Lower deck of a spraying aircraft's two-deck body. It also keeps spray off the electronics above. Datum: body centre, in mm.

- Four arm forks on the diagonals: M4 screws at radii 171 and 199, ±14.25 across; two 3 mm dowels at radius 185, ±14.25.
- Leg pillars at (±184.1, ±90): 14.9 pilot; three M4 screws, at 13.5 outward and at 4 inward, ±11.5.
- Tank below: M4 at (±116, ±66), (±72, ±128); moulding moves these up to 2.5 toward or from the centre.
- M3 spacers: (±188, ±52), (±50, ±184), (±48, ±78), (±72, 0), (±22, ±35).
- Power socket: 31 × 13 post at (0, −165), M3 at (±14, −175.5).
- Aerials: 6 mm, at (±190, 20).
- Each arm pulls outward with 1.7 kN.
- Hands meet the rim.
- Mass is critical; 300 a year.

The arms load this plate in its own plane, so it can be thin. Shared by a fork's four screws, 1.7 kN is 425 N each, or 106 MPa of bearing pressure in 1 mm of metal. If the two dowels took it all, they would press with 283 MPa. 7075-T6 stands both. The plate weighs about 0.4 kg, and each further half millimetre would add 0.2 kg.

It is laser-cut from flat sheet. A laser holds only about 0.1 mm, and the dowels have less than 0.03 mm of play, so their holes and slots are cut undersize and then milled to size, all in one clamping. It has no lightening windows, because spray would come through them.

Each fork has one round dowel hole of 3.03 mm and one slot of 4 × 3.03 mm that points at it. The pair fixes the arm's direction without demanding an exact spacing. The tank's eight slots are 9 × 6 mm and point at the centre, which gives an M4 screw 2.5 mm each way. The rim has a 0.25 mm chamfer on both faces for the hands.

CAD program (FreeCAD, mm):

```python
"""Bottom plate."""

import math
import FreeCAD as App
import Part
from FreeCAD import Vector


def sin(degrees):
    return math.sin(math.radians(degrees))


def cos(degrees):
    return math.cos(math.radians(degrees))


def both(*points):
    """Each point of the first quarter with its images in the other three."""
    return list(dict.fromkeys((i * x + 0, j * y + 0) for x, y in points for i in (1, -1) for j in (1, -1)))


CLEAR = {3: 3.3, 4: 4.3, 5: 5.3}  # clearance holes
DOWEL_D = 3
DOWEL_SLIP = DOWEL_D + 0.03
ARM_ANGLES = (45, 135, 225, 315)  # rear right, rear left, front left, front right
PIVOT_R = 223
DECK_T = 1
DECK_Z = 537.5
DECK_CHAMFER = 0.25  # round the bottom plate's rim, which a hand meets under the shell
DOWEL_SLOT = 4  # of a fork's two dowels, one stands in a hole and one in a slot this long that points at it
UNDER_Z = DECK_Z - DECK_T
BOTTOM_CORNERS = ((206, 107), (166, 128), (128, 166), (70, 196), (28, 206))
RIM_STANDOFFS, INNER_STANDOFFS = both((188, 52), (50, 184)), both((48, 78), (72, 0))  # the inner six keep the top plate from buckling under the arms' thrust
STANDOFFS = RIM_STANDOFFS + INNER_STANDOFFS
FORK_SCREWS = [(x, y) for x in (-52, -24) for y in (-14.25, 14.25)]
FORK_WINDOW_X = -38
FORK_DOWELS = [(FORK_WINDOW_X, y) for _, y in FORK_SCREWS[:2]]
TERMINAL_AT = (9, -54)
TERMINAL = (13, 13, 10)
ARMING_Y = -165
ARMING_POLE = TERMINAL_AT[0]
ARMING_SCREW = (14, -10.5)
ARMING_POST = (2 * ARMING_POLE + TERMINAL[0], TERMINAL[1])
BOARD_SCREWS = both((22, 35))
AERIAL_AT = (190, 20)
AERIAL_HOLE = 6
TANK_SCREWS = both((116, 66), (72, 128))  # a driver reaches all through the top plate
TANK_SLOT = (9, 6)  # each points at the tank's middle, and gives its shrinkage 2.5 each way along and 1 across
SKID_X = 373
SKID_SLEEVE_D = 35
SKID_Z = SKID_SLEEVE_D / 2
LEG_Y = 90
SPLAY = 20
LEG_SPAN = (UNDER_Z - SKID_Z) / cos(SPLAY)  # skid to bottom plate, along the leg
LEG_TOP_X = SKID_X - LEG_SPAN * sin(SPLAY)
PILLAR_PILOT = 15
LEG_SCREWS = ((13.5, 0), (-4, 11.5), (-4, -11.5))
FORK_HOLES, DOWEL_PLACES = [[tuple(round(v, 2) for v in App.Rotation(Vector(0, 0, 1), a).multVec(Vector(PIVOT_R + x, y, 0)))[:2] for a in ARM_ANGLES for x, y in places] for places in (FORK_SCREWS, FORK_DOWELS)]
DOWEL_HOLES, DOWEL_SLOTS = DOWEL_PLACES[::2], [(at, a + 90) for at, a in zip(DOWEL_PLACES[1::2], ARM_ANGLES)]
PILLARS = both((round(LEG_TOP_X, 2), LEG_Y))
LEG_HOLES = both(*[(round(LEG_TOP_X + x, 2), LEG_Y + y) for x, y in LEG_SCREWS])
ARMING_HOLES = [(i * ARMING_SCREW[0], ARMING_Y + ARMING_SCREW[1]) for i in (1, -1)]
AERIALS = [(i * AERIAL_AT[0], AERIAL_AT[1]) for i in (1, -1)]
CUT_T = DECK_T + 2  # cutters stand out 1 above and below the plate


def round_corners(shape, radius):
    """Fillet the upright edges."""
    return shape.makeFillet(radius, [e for e in shape.Edges if e.BoundBox.ZLength > DECK_T / 2])


def plate_blank(corners):
    quarter = list(corners)
    half = quarter + [(-x, y) for x, y in quarter[::-1]]
    points = [Vector(x, y, 0) for x, y in half + [(x, -y) for x, y in half[::-1]]]
    outline = Part.Face(Part.makePolygon(points + points[:1]))
    return round_corners(outline.extrude(Vector(0, 0, DECK_T)), 12)


def holes(places, diameter):
    return [Part.makeCylinder(diameter / 2, CUT_T, Vector(x, y, -1)) for x, y in places]


def slot(at, angle, length, width):
    r = width / 2
    x = length / 2 - r
    outline = Part.Wire([
        Part.LineSegment(Vector(-x, -r, 0), Vector(x, -r, 0)).toShape(),
        Part.Arc(Vector(x, -r, 0), Vector(x + r, 0, 0), Vector(x, r, 0)).toShape(),
        Part.LineSegment(Vector(x, r, 0), Vector(-x, r, 0)).toShape(),
        Part.Arc(Vector(-x, r, 0), Vector(-x - r, 0, 0), Vector(-x, -r, 0)).toShape(),
    ])
    cutter = Part.Face(outline).extrude(Vector(0, 0, CUT_T))
    cutter.Placement = App.Placement(Vector(at[0], at[1], -1), App.Rotation(Vector(0, 0, 1), angle))
    return cutter


plate = plate_blank(BOTTOM_CORNERS)
plate = plate.makeChamfer(DECK_CHAMFER, [e for e in plate.Edges if e.BoundBox.ZLength < DECK_T / 2])

cutters = holes(FORK_HOLES + LEG_HOLES, CLEAR[4])
cutters += holes(STANDOFFS + BOARD_SCREWS + ARMING_HOLES, CLEAR[3])
cutters += holes(DOWEL_HOLES, DOWEL_SLIP)
cutters += holes(PILLARS, PILLAR_PILOT + 0.1)
cutters += holes(AERIALS, AERIAL_HOLE)

width, length = ARMING_POST[0] + 0.8, ARMING_POST[1] + 0.8
cutters.append(round_corners(Part.makeBox(width, length, CUT_T, Vector(-width / 2, ARMING_Y - length / 2, -1)), 0.8))
cutters += [slot(at, math.degrees(math.atan2(at[1], at[0])), *TANK_SLOT) for at in TANK_SCREWS]
cutters += [slot(at, angle, DOWEL_SLOT, DOWEL_SLIP) for at, angle in DOWEL_SLOTS]

result = plate.cut(cutters)
Part.show(result)
```
